At the lower end of a blowtorch's pump barrel, this part closes the bore and forms the seat of the check valve. Heights are from the barrel's end, upward.

- Barrel: brass tube, 20 mm outside, 17 mm bore, joined by soft solder.
- At the bottom of the stroke the piston's leather lip is at +5.3 mm, its nut's 7.5 mm collar at +3.6 mm and its 5 mm rod end at +2.3 mm. None may touch.
- A valve housing screws on from below: M10 x 1, 9.5 mm deep, its mouth at −2 mm.
- A cork disc, 7 mm across, closes upward against the seat at −13 mm. Two side holes in the housing, at −14 mm, let the air out.
- A hard push on the pump puts 150 N on this part, outward.
- Surrounded by petrol. 4,000 a year.

Everything here lies on one axis, so it is a single turning from C360 brass bar.

A spigot 16.9 mm across goes 4 mm into the barrel, up to a 20 mm flange that matches the tube. Less its 0.5 mm chamfer, the solder has 17 x π x 3.5 = 187 mm², so 150 N loads it with 0.8 MPa. The leather lip stays 1.3 mm above. A well, 11 mm wide and 2.5 mm deep, makes room for the nut and leaves 0.8 mm under the rod's end. This keeps little dead air under the piston.

Below the flange come a thread relief and 6 mm of M10 thread. A plain nose, 5.6 mm across and 3 mm long, then carries the seat down to the housing's side holes. The port is 4 mm. With its outer edge rounded, the seat is a land 0.4 mm wide, narrow enough to bed into cork under a light spring.

The part in CadQuery (millimetres):

```python
"""Pump foot."""

import cadquery as cq

CHECK_D = 10
FINE_P = 1
SOLDER_GAP = 0.1
EDGE = 0.5
BARREL_D = 20
BARREL_BORE = 17
FOOT_SPIGOT, FOOT_T, FOOT_NOSE, WELL_D, WELL_DEPTH = 4, 2, 8, 11, 2.5
CHECK_SEAT_D = 5.6
CHECK_SEAT_H = 3
CHECK_PORT = 4


def relief(d, pitch):
    """Diameter and width of the groove in which an outside thread ends."""
    return round(d - 1.4 * pitch, 1), 2 if pitch <= 1 else 2.5


nose = -FOOT_T - FOOT_NOSE
root, width = relief(CHECK_D, FINE_P)
tip = round(0.7 * FINE_P, 1)
spigot_d = BARREL_BORE - SOLDER_GAP

foot = (
    cq.Workplane("XZ")
    .polyline([
        (0, nose - CHECK_SEAT_H),
        (CHECK_SEAT_D / 2, nose - CHECK_SEAT_H),
        (CHECK_SEAT_D / 2, nose),
        (CHECK_D / 2 - tip, nose),
        (CHECK_D / 2, nose + tip),
        (CHECK_D / 2, -FOOT_T - width),
        (root / 2, -FOOT_T - width),
        (root / 2, -FOOT_T),
        (BARREL_D / 2 - EDGE, -FOOT_T),
        (BARREL_D / 2, -FOOT_T + EDGE),
        (BARREL_D / 2, 0),
        (spigot_d / 2, 0),
        (spigot_d / 2, FOOT_SPIGOT - EDGE),
        (spigot_d / 2 - EDGE, FOOT_SPIGOT),
        (0, FOOT_SPIGOT),
    ])
    .close()
    .revolve(360, (0, 0, 0), (0, 1, 0))
    .faces("<Z").edges().fillet(0.4)
)
foot = (
    foot.faces(">Z").workplane(origin=(0, 0, FOOT_SPIGOT))
    .cboreHole(CHECK_PORT, WELL_D, WELL_DEPTH)  # takes the cup's nut
)

result = foot
```
